- Closes the lower end of a spring tube in an artificial knee, and sets how hard the spring straightens the leg.
- Datum: the tube's lower end. Its lowest 7 mm carry an M22x1 internal thread; the bore above is 22.4 mm.
- The spring stands on the plug: 19.5 mm outside, 2 mm wire, about 3.5 N/mm, loaded between 55 and 108 N at every step.
- A sealed piston works above the spring, so air must pass the plug.
- A motor housing lies 0.5 mm below the tube's end. Nothing may stand out.
- The fitter turns it from below with a common hand tool while the knee is off the shin; it must then stay put.
- Dry, -10 to 50 °C.
- Quantity: 100 a year.

One turn moves the plug 1 mm and changes the spring by about 3.5 N, fine enough for a fitter. The disc is 4 mm thick in a 7 mm thread, so from flush it can go 3 mm further in, for about 10 N more.

A boss, 15 mm in diameter and 3 mm tall, enters the spring's 15.5 mm bore and keeps it off the tube's wall. The spring sits on the 3.5 mm rim round it.

A 6 mm hexagon runs right through. It takes a standard key, and it is also the air passage, so no second hole is needed. Nothing projects below.

With less than 120 N even then, strength does not decide. 7075-T6 is light and gives a clean fine thread. The plug is turned from bar, and the hexagon is broached through. Thread locker holds the setting.

CAD program (CadQuery, mm):

```python
"""Spring plug."""

import math

import cadquery as cq

PLUG_D = 22
PLUG_H = 4

PLUG_BOSS_D, PLUG_BOSS, PLUG_HEX = 15, 3, 6.05

plug = (
    cq.Workplane("XY")
    .circle(PLUG_D / 2)
    .extrude(PLUG_H)
    .edges("%CIRCLE")
    .chamfer(0.5)
    .faces(">Z")
    .workplane()
    .circle(PLUG_BOSS_D / 2)
    .extrude(PLUG_BOSS)
    .faces(">Z")
    .edges()
    .chamfer(0.6)
    .faces(">Z")
    .workplane()
    .polygon(6, PLUG_HEX / math.cos(math.pi / 6))
    .cutThruAll()
)

result = plug
```
